Over the wick of a lantern sits a hood that turns the rising air against both faces of the flame, at about 250 °C. The datum is the underside of the plate that carries the globe, 0.35 mm thick with a 30.7 mm hole, which the hood is fixed to and lifts with; below it the burner offers a flat seat, 35.2 mm across, 0.35 mm down, and a neck 28.8 mm across that rises to 1.8 mm and then tapers to 17 mm across at 7.8 mm, while the wick tube, 13.6 by 2.7 mm, ends at 9.8 mm. A bracket under the plate begins 16 mm from the axis, in the direction 117° anticlockwise from the wick's width, and the yearly need is 100,000.

Air leaving the burner rises straight, so it needs a dome close over the wick with one slot as its way out. I draw it in stages from 0.35 mm galvanised steel, whose zinc melts well above 250 °C but may peel in long use.

The foot is 30 mm across. It passes the plate's hole and fits round the burner's neck with 0.25 mm to spare, which centres the slot over the wick each time the globe comes down. A flange, 36.4 mm across, lies between plate and burner seat: it is welded to the plate and carries it. A flat trimmed 15.7 mm from the axis clears the bracket.

The dome rises to 20 mm. The flame slot is 5.5 mm wide, which leaves 1.4 mm beyond each face of the wick tube, and 7.5 mm deep. It runs right across the dome along the wick, so from the end it is an open notch that a side trim can cut.

The part in CadQuery (millimetres):

```python
"""Cone."""

import cadquery as cq
from math import atan2, copysign, cos, degrees, radians, remainder, sin, tan, tau


def polar(radius, angle):
    return radius * cos(radians(angle)), radius * sin(radians(angle))


def rise(run, angle):
    return run * tan(radians(angle))


def shifted(rows, by):
    """The profile that runs parallel to the rows, so far to their right."""
    ways = [atan2(b[1] - a[1], b[0] - a[0]) for a, b in zip(rows, rows[1:])]
    out = []
    for (x, y, r), before, after in zip(rows, ways[:1] + ways, ways + ways[-1:]):
        half = remainder(after - before, tau) / 2
        dx, dy = polar(by / cos(half), degrees(before + half) - 90)
        out.append((x + dx, y + dy, r and r + by * copysign(1, half)))
    return out


T = 0.35
THROUGH = 70  # a cut that passes right through
BURNER_TURN = -35
CONE_R = 15
CONE_H = 20
FLAME_SLOT = (15, 5.5)
CONE = [(0, CONE_H, 0), (11.3, CONE_H, 9.5), (12.3, 10.7, 0.8), (13.6, 10, 1.2), (CONE_R, 5.4, 3), (CONE_R, 0, T), (18.2, 0, 0)]
KNEE_X = 69
KNEE_Z = 61
TUBE_LEAN = 7
TUBE_H = 7.4


def tube_x(z):
    return KNEE_X - rise(z - KNEE_Z, TUBE_LEAN)


LIFTER_EYE = (3, 1, 3.7, 3.7, 14)
PIVOT_Z = 82.5
SKEW = -degrees(atan2(TUBE_H + LIFTER_EYE[3] / 2, tube_x(PIVOT_Z)))
HINGE_FOOT = 16


def bent(path, rows):
    """Straights and arcs through the rows."""
    for a, (x, y, r), b in zip(rows, rows[1:], rows[2:]):
        before = atan2(y - a[1], x - a[0])
        after = atan2(b[1] - y, b[0] - x)
        setback = r * tan(abs(remainder(after - before, tau)) / 2)
        dx, dy = polar(setback, degrees(before))
        ex, ey = polar(setback, degrees(after))
        path = path.lineTo(x - dx, y - dy).tangentArcPoint((x + ex, y + ey), relative=False)
    return path.lineTo(*rows[-1][:2])


def shell(rows, t=T):
    others = shifted(rows, t)[::-1]
    path = bent(cq.Workplane("XZ").moveTo(*rows[0][:2]), rows)
    path = bent(path.lineTo(*others[0][:2]), others)
    return path.close().revolve(360, (0, 0, 0), (0, 1, 0))


flame_slot = (
    cq.Workplane("YZ")
    .center(0, CONE_H)
    .slot2D(*FLAME_SLOT, angle=90)
    .extrude(THROUGH, both=True)
)

# a flat on the flange clears the bracket under the plate
flat = (
    cq.Workplane("XY")
    .box(THROUGH, THROUGH, THROUGH, centered=(True, False, True))
    .translate((0, HINGE_FOOT - 0.3, 0))
    .rotate((0, 0, 0), (0, 0, 1), SKEW - BURNER_TURN)
)

result = shell(CONE).cut(flame_slot).cut(flat)
```
